Three rotary drives on a panel turn the stopcocks of a bought plastic manifold. Design the piece that holds the manifold in front of them; 100 a year.

Datum: the middle drive's axis at the panel's face; x right, y up, z out.
- Drives at x −31, 0 and 31. Each has a hub of 25.2 mm up to z 3.2, then a head of 30 mm up to z 15. They turn freely. Hubs and heads are put in from the front, after this piece is on the panel.
- The manifold's tab has its back at z 24 and reaches down to y −23.5. It has two 4 mm holes at x ±5, y −19.5.
- The manifold's ports point up at the three drive positions, 6.5 mm thick with their axes at z 27. Its right end, at x 48.5, is open and vents the gas.
- Behind the 3 mm panel are M3 threads at x ±15.5, y 15.5, 6 mm deep.
- The housing ends at y −29.5.

Turning a stopcock puts 0.6 N m on the manifold, or 1.75 if it jams. Gas lines may carry acid vapour.

The manifold wants to turn with its stopcock. Two M3 screws in the tab, 10 mm apart, hold it with 0.6/0.010 = 60 N each, or 175 N in a jam. They go into a solid seat, 30 mm wide and 24 mm high, with threads 9.5 mm deep because plastic threads need length.

The piece must fit among three turning heads. I chose PVDF, which a head may brush without harm and which stands acid vapour. Acetal would take the brushing too, but the vapour attacks it, and the manifold's open end lets the vapour out 28 mm beside the piece. Bores of 31.5 mm clear the heads by 0.75 mm. Under the heads only a 2.6 mm web remains, 0.6 mm below their undersides, with 26.2 mm holes for the hubs.

Above, two pillars stand between the heads and take long screws through the panel. They stop at z 17.5, so 25 mm screws reach 4.5 mm into the threads. The lower edge, at y −28.5, stays inside the housing's outline.

CAD program (build123d, mm):

```python
"""Manifold retainer, of PVDF: the manifold's open end lets out acid vapour beside it."""

from build123d import *

PITCH = {2.5: 0.45, 3: 0.5, 4: 0.7, 5: 0.8, 6: 1, 8: 1.25}
CLEAR = {2.5: 2.9, 3: 3.4, 4: 4.5}
VALVE_PITCH = 31
VALVE_XS = (-VALVE_PITCH, 0, VALVE_PITCH)
HUB_D = 25.2
DRIVER_D = 30
TAB_Z = 24
PEGS = [(-5, -19.5), (5, -19.5)]
RETAINER_W, RETAINER_TOP, RETAINER_LOW, RETAINER_WEB, RETAINER_T, RETAINER_SEAT_W = 40, 19.5, -28.5, 2.6, 17.5, 30
RETAINER_SCREWS = [(-VALVE_PITCH / 2, 15.5), (VALVE_PITCH / 2, 15.5)]
Z = Vector(0, 0, 1)
DOWN = (Align.CENTER, Align.CENTER, Align.MAX)
CUT = Mode.SUBTRACT


def on(at, way=Z):
    """The place at a point whose z axis looks that way."""
    return Location(Plane(at, z_dir=way))


def level(points, z):
    return [(x, y, z) for x, y in points]


def block(xs, ys, zs, mode=Mode.ADD):
    with Locations((min(xs), min(ys), min(zs))):
        Box(*(max(v) - min(v) for v in (xs, ys, zs)), align=Align.MIN, mode=mode)


def about(size, middle=0):
    return middle - size / 2, middle + size / 2


def drill(points, way, d, depth):
    """Holes into the face that looks that way."""
    with Locations(*[on(p, way) for p in points]):
        Cylinder(d / 2, depth, align=DOWN, mode=CUT)


def tap(points, way, d, depth, pitch=None):
    """Blind threads, with the tap drill's run-out under them."""
    pitch = pitch or PITCH[d]
    drill(points, way, d, depth)
    drill(points, way, round(d - pitch, 1), depth + 2 * pitch)


rings = [(x, 0, TAB_Z) for x in VALVE_XS]
with BuildPart() as part:
    with BuildSketch() as web:
        Rectangle(RETAINER_W, 2 * RETAINER_TOP)
        Rectangle(RETAINER_SEAT_W, -RETAINER_LOW, align=(Align.CENTER, Align.MAX))
        fillet(web.vertices().filter_by_position(Axis.Y, RETAINER_LOW + 1, 0).filter_by_position(Axis.X, *about(RETAINER_W - 1)), 3.3)
    extrude(amount=RETAINER_WEB)
    block(about(RETAINER_W), (9, RETAINER_TOP), (0, RETAINER_T))
    block(about(RETAINER_SEAT_W), (RETAINER_LOW, -11), (0, TAB_Z))
    drill(rings, Z, DRIVER_D + 1.5, TAB_Z - RETAINER_WEB)
    drill(rings, Z, HUB_D + 1, TAB_Z)
    drill(level(RETAINER_SCREWS, RETAINER_T), Z, CLEAR[3], RETAINER_T)
    tap(level(PEGS, TAB_Z), Z, 3, 9.5)

result = part.part
```
